Background: in a fast servo, this gear takes the motor's torque to the first wheel.
- Shaft: 1.5 mm, flatted to 1.3 mm over its last 2.5 mm. The flat's shoulder is the datum.
- Wheel: 44 teeth, module 0.3, 20°, profile shift -0.45, axis 8.4 mm away, teeth from 1.1 to 2.3 mm above the datum.
- Room: a round pocket 4.9 mm across, closed 2.7 mm above the datum.
- Load: 0.024 N m at stall, reversing constantly; up to 29,000 rpm.
- The motor's shaft must not be loaded endways by heavy pressing.
- -20 to +60 °C, greased. 2,000 a year.

The centre distance leaves 2 x 8.4 / 0.3 - 44 = 12 teeth. So few would be undercut, so I shift the profile outward by 0.45, which matches the wheel's inward shift. The tips come to 4.47 mm, 0.2 mm clear of the pocket all round.

The tooth load is 0.024 / 0.0018 = 13 N, about 120 MPa at the root on the wheel's 1.2 mm face. Brass C360 carries that and is easy to turn, broach and hob.

Only 0.8 mm of metal lies between tooth root and bore. A press fit would stretch that thin ring, so the bore is a sliding fit with 0.025 mm of play, filled with retaining compound. The broached flat takes the torque. The teeth are 2.5 mm long, like the shaft's flat, and a 0.1 mm chamfer leads the shaft in. The chamfer also cuts back the bore's flat where it meets the shoulder, so the pinion seats 0.1 mm lower: its teeth run from 0.1 mm below the datum to 2.4 mm above it, and still cover the wheel's.

The model, in FreeCAD:

```python
"""Motor pinion, drawn upside down: z = 0 is the end away from the motor, and the chamfered end at z = 2.5 faces the flat's shoulder."""

import math
import FreeCAD as App
import Part
from FreeCAD import Vector


class Gear:
    def __init__(self, module, teeth, shift, face, thinned):
        self.module = module
        self.teeth = teeth
        self.shift = shift
        self.face = face
        self.thinned = thinned


PRESSURE_ANGLE = 20
MOTOR_PINION = Gear(0.3, 12, 0.45, 2.5, 0.025)
BOND = 0.025  # play of a seat that retaining compound fills
GEAR_EDGE = 0.1
MOTOR_SHAFT, MOTOR_FLAT = 1.5, 1.3  # the flat drives the pinion, and its end is the pinion's shoulder


def polar(r, angle):
    return Vector(r * math.cos(angle), r * math.sin(angle), 0)


def tip_d(gear):
    return gear.module * (gear.teeth + 2 + 2 * gear.shift)


def root_d(gear):
    return gear.module * (gear.teeth - 2.5 + 2 * gear.shift)


def toothed(gear, angle=PRESSURE_ANGLE):
    """Involute teeth with round roots; the first tooth points along +x."""
    alpha, pitch = math.radians(angle), gear.module * gear.teeth / 2
    base, root = pitch * math.cos(alpha), root_d(gear) / 2
    foot, top = max(base, root + gear.module / 4), tip_d(gear) / 2
    thick = gear.module * (math.pi / 2 + 2 * gear.shift * math.tan(alpha)) - gear.thinned
    involute = lambda a: math.tan(a) - a
    flank = [(r, thick / (2 * pitch) + involute(alpha) - involute(math.acos(base / r))) for r in (foot, (foot + top) / 2, top)]
    step = 2 * math.pi / gear.teeth
    edges = []
    for middle in (k * step for k in range(gear.teeth)):
        rising, falling = ([polar(r, middle + side * half) for r, half in flank] for side in (-1, 1))
        edges += [
            Part.Arc(*rising).toShape(),
            Part.Arc(rising[2], polar(top, middle), falling[2]).toShape(),
            Part.Arc(*falling[::-1]).toShape(),
            Part.Arc(falling[0], polar(root, middle + step / 2), polar(foot, middle + step - flank[0][1])).toShape(),
        ]
    return Part.Face(Part.Wire(edges))


def lead_in(d, size):
    """The chamfer at the mouth of a hole that runs from z = 0 downward."""
    return Part.makeCone(d / 2, d / 2 + size, size, Vector(0, 0, -size))


def flatted_shaft(play=0.0):
    r = (MOTOR_SHAFT + play) / 2
    x = MOTOR_FLAT - (MOTOR_SHAFT - play) / 2
    y = math.sqrt(r**2 - x**2)
    arc = Part.Arc(Vector(x, y, 0), Vector(-r, 0, 0), Vector(x, -y, 0)).toShape()
    flat = Part.LineSegment(Vector(x, -y, 0), Vector(x, y, 0)).toShape()
    return Part.Face(Part.Wire([arc, flat]))


part = toothed(MOTOR_PINION).extrude(Vector(0, 0, MOTOR_PINION.face))
part = part.cut(flatted_shaft(BOND).extrude(Vector(0, 0, MOTOR_PINION.face)))
part = part.cut(lead_in(MOTOR_SHAFT + BOND, GEAR_EDGE).translated(Vector(0, 0, MOTOR_PINION.face)))

result = part
Part.show(result)
```
